- Seals a vacuum gripper against the closed top of a carton.
- Datum: the middle of the gripper block's flat underside, which is 234 (X) by 260 (Y).
- Air is drawn through four 12 mm holes at X ±13, Y ±26.
- A switch reads the pressure above these holes. It must show good vacuum only if the carton covers the whole pad.
- Cartons weigh up to 50 kg, have tops of at least 350 × 350 mm, and may be dented or taped.
- Vacuum 0.6 bar. Sideways acceleration up to 13 m/s²; friction 0.5, with a factor of 1.5 on the suction.
- It wears, and the operator's fitter replaces it.
- 400 a year for new robots.

Sideways the carton needs 50 × 13 / 0.5 = 1,300 N of pressure on the pad, plus 490 N for its weight. Times 1.5 that is 2,685 N of suction, or 44,750 mm² at 0.6 bar.

The pad is 230 × 260 with four cells of 100 × 115, together 45,900 mm², which gives 2,750 N. Each cell lies over one air hole. If a carton misses any cell, air rushes in there and the switch sees it.

The lips and the ribs between the cells are 10 wide. The carton presses them with (2,750 − 490) / 13,900 = 0.16 MPa.

The material is closed-cell foam, 10 thick: it follows tape and dents, and no air leaks through it. A steel-rule die cuts outline and cells in one stroke, so a replacement is cheap. The pad is flat and glued to the block.

The part in FreeCAD (millimetres):

```python
"""Suction pad. z = 0 is its face on the carton, 10 below the block's underside; z = 10 is glued to the block."""

import FreeCAD as App
import Part
from FreeCAD import Vector


def oblong(x0, y0, x1, y1, r, t):
    """A plate of thickness t on z = 0, its upright edges rounded to r."""
    box = Part.makeBox(x1 - x0, y1 - y0, t, Vector(x0, y0, 0))
    return box.makeFillet(r, [e for e in box.Edges if e.BoundBox.ZLength > t / 2])


BLOCK_HALF = 130
PAD_HALF, PAD_T, PAD_LIP = 115, 10, 10

pad = oblong(-PAD_HALF, -BLOCK_HALF, PAD_HALF, BLOCK_HALF, 6, PAD_T)
windows = [oblong(x0, y0, x0 + PAD_HALF - 1.5 * PAD_LIP, y0 + BLOCK_HALF - 1.5 * PAD_LIP, 6, PAD_T)
           for x0 in (PAD_LIP - PAD_HALF, PAD_LIP / 2) for y0 in (PAD_LIP - BLOCK_HALF, PAD_LIP / 2)]

result = pad.cut(windows)
Part.show(result)
```
